- The lowest rear cover of a wet-process cabinet, through which all its fluids pass.
- Seen from behind, measured from the cabinet's middle and the cover's lower edge:
  - frame threads M5 at x = ±225, 42 and 451 up;
  - four bulkhead unions with M20 threads, 18 long, at x = -190, -145, -100 and 131, all 255 up; each needs a nut of 6 inside;
  - a drain pipe of 42.2 outside at x = 135, 77 up;
  - an exhaust pipe of 50 outside at x = 135, 158 up.
- Both pipes are fixed to a tank inside, 180 from the cover, and stand 40 out of the cabinet. The cover must come off past them.
- The cabinet's sides are 480 apart, and the next cover begins 493 up.
- Water may drip on it. 40 are needed a year.

The cover is a flat sheet with holes, so I rout it from 10 mm polypropylene, which doesn't mind drips. It measures 479 x 492 mm and leaves 1 mm for the seams.

The thickness also suits the unions: 10 mm of sheet and 6 of nut use 16 of their 18 mm of thread. Their holes are 20.5 mm.

The pipes get round holes of 50 and 58 mm, which leave 3.9 and 4 mm all round. Close holes of 43 and 51 mm would leave 0.4 and 0.5 mm. That is too little: a pipe fixed only half a degree askew is 180 x tan 0.5° = 1.6 mm off at the cover and 230 x tan 0.5° = 2 mm off at its end, which the cover must pass too, and the welded frame and the tank's seat can add about 1 mm, which makes 3 mm. The gaps show, but the cover slides off straight to the rear.

Four counterbores of 9.5 mm, 5.5 deep, sink the heads of the M5 screws.

The part in OpenSCAD (millimetres):

```openscad
// Utility panel.

$fn = 96;

SIDES = [-1, 1];
CLEAR = 5.5; // M5
SINK_D = 9.5; // counterbore for M5
SINK = 5.5;
UNION_HOLE = 20.5;
WIDTH = 500;
SKIRT_Z = 55; // lower edge of the skins
SKIN = 10;
SEAM = 1;
INNER_X = WIDTH / 2 - SKIN;
REAR_SEAMS = [SKIRT_Z, 548];
REAR_SCREW_IN = 42;
PIPE_HOLES = [50, 58]; // drain, exhaust: wide, so that the cover passes pipes that stand askew
TUBE = 30;
POST_X = INNER_X - TUBE / 2;
CRADLE_X = 100;
CRADLE_T = 6;
TANK_X = -135;
TANK_Z = 175;
DRAIN_Z = TANK_Z - 43;
EXHAUST_Z = TANK_Z + 38;
DECK_T = 2;
DECK_X = CRADLE_X + CRADLE_T + DECK_T;
FILTER_D = 44;
FILTER_X = -DECK_X - 1 - FILTER_D / 2;
SERVICES = [145, 190, FILTER_X]; // x of each riser, regulator and inlet: water, return, gas
SUPPLY_Z = 310;
AIR_X = 100;
EPS = 0.1;

// Each point on the left and on the right.
function paired(points) = [for (p = points, side = SIDES) [side * p.x, p.y]];

function rear_screws() = [REAR_SEAMS[0] + REAR_SCREW_IN, REAR_SEAMS[1] - REAR_SCREW_IN];

// The places of the cabinet's (x, z) on the rear panel.
function on_rear(points) = [for (p = points) [-p.x, p.y - REAR_SEAMS[0], SKIN]];

module drill(places, d, depth) {
    for (p = places)
        translate(p - [0, 0, depth])
            cylinder(d = d, h = depth + EPS);
}

module sink_m5(places, depth) {
    drill(places, CLEAR, depth);
    drill(places, SINK_D, SINK);
}

module rear_blank() {
    width = 2 * INNER_X - SEAM;
    height = REAR_SEAMS[1] - REAR_SEAMS[0] - SEAM;
    difference() {
        translate([-width / 2, 0, 0])
            cube([width, height, SKIN]);
        sink_m5(on_rear(paired([for (z = rear_screws()) [POST_X, z]])), SKIN + EPS);
    }
}

difference() {
    rear_blank();
    drill(on_rear([for (x = concat(SERVICES, AIR_X)) [x, SUPPLY_Z]]), UNION_HOLE, SKIN + EPS);
    drill(on_rear([[TANK_X, DRAIN_Z]]), PIPE_HOLES[0], SKIN + EPS);
    drill(on_rear([[TANK_X, EXHAUST_Z]]), PIPE_HOLES[1], SKIN + EPS);
}
```
